The end panels of a cabinet need their vertical edges held, without rattle and without screws showing. Each cabinet has two panels with two such edges, which makes 100 pieces a year.

Measure inward from the cabinet's outside face, and sideways from the corner post. The post offers a flat 40 mm deep. The panel is 4 mm thick, with its outer face 7 mm in; its edge stops 8.4 mm from the post. Horizontal strips, already screwed to the rails, leave 510 mm of height between them. They carry the panel's weight and hold its top and bottom edges. Panel and edge pieces drop in together from above, before the top rails go on.

There is no load beyond someone leaning on the panel. The panel must be able to come out again for service.

Top and bottom are already captive, so this piece needs no screws: the panel's edge and the post trap it sideways, the horizontal strips endwise. That leaves a plain length of extruded 6063-T6, sawn to 509.5 mm, plus 0, minus 0.5, and anodised, with no drilling. At a nominal 510 mm it would fill the gap exactly, and a strip sawn long would hold the top rail up; this length leaves 0.5 to 1 mm free.

The groove does the work. It is 4.5 mm wide for the 4 mm panel and starts 6.75 mm in from the outside, which gives 0.25 mm either side. It is 7 mm deep in a 15 mm high block, so the panel enters 6.6 mm and keeps 0.4 mm of play at its edge. On its own the panel would still rattle, since nothing else takes up the 0.5 mm across its thickness. So soft foam tape, 1 mm thick and 6 mm wide, is stuck along all four edges of its inner face before the edge pieces go on; the grooves here and in the horizontal strips squeeze that to 0.5 mm. The tape presses the panel 0.25 mm outward, onto the outer lips, and grips this piece to the panel's edge.

The lip outside the groove is 6.75 mm thick, the inner lip 2.75 mm. A push on the panel goes into the horizontal strips, since this piece is fixed to nothing. A foot 6 mm thick extends the base to 30 mm, which still fits on the post's 40 mm flat.

CAD program (FreeCAD, mm):

```python
"""Upright strip."""

import FreeCAD as App
import Part
from FreeCAD import Vector

MODULE, RAIL = 40, 80  # profile series 8: 40 module, slot 8
CASTER_H = 93
CASTER_PLATE_T = 15
POST_H = 700
BASE_Z = CASTER_H + CASTER_PLATE_T
FLOOR_Z = BASE_Z + RAIL
SILL_Z = FLOOR_Z + RAIL
TOP_Z = FLOOR_Z + POST_H
HEAD_Z = TOP_Z - RAIL
OPENING_H = HEAD_Z - SILL_Z
PANEL_T = 4
PANEL_SET = 7
GROOVE = 4.5  # for the panel, and foam tape squeezed to 0.5 on its inner face
GROOVE_DEPTH = 7
STRIP_H = 15
STRIP_W = 30
STRIP_PLAY = 0.5  # endwise, so that the strip never holds the top rail up


def outline(points, z):
    """A polygon."""
    corners = [Vector(x, y, z) for x, y in points]
    return Part.Face(Part.makePolygon(corners + corners[:1]))


def strip_profile(z):
    """X points out of the cabinet, from 20 mm inside its outside face; Y points from the post into the opening."""
    face, groove = MODULE / 2, MODULE / 2 - PANEL_SET + (GROOVE - PANEL_T) / 2
    return outline([(face - STRIP_W, 0), (face, 0), (face, STRIP_H), (groove, STRIP_H), (groove, STRIP_H - GROOVE_DEPTH), (groove - GROOVE, STRIP_H - GROOVE_DEPTH),
                    (groove - GROOVE, STRIP_H), (6, STRIP_H), (6, 6), (face - STRIP_W, 6)], z)


def make_upright_strip():
    length = OPENING_H - 2 * STRIP_H - STRIP_PLAY
    return strip_profile(-length / 2).extrude(Vector(0, 0, length))


result = make_upright_strip()
Part.show(result)
```
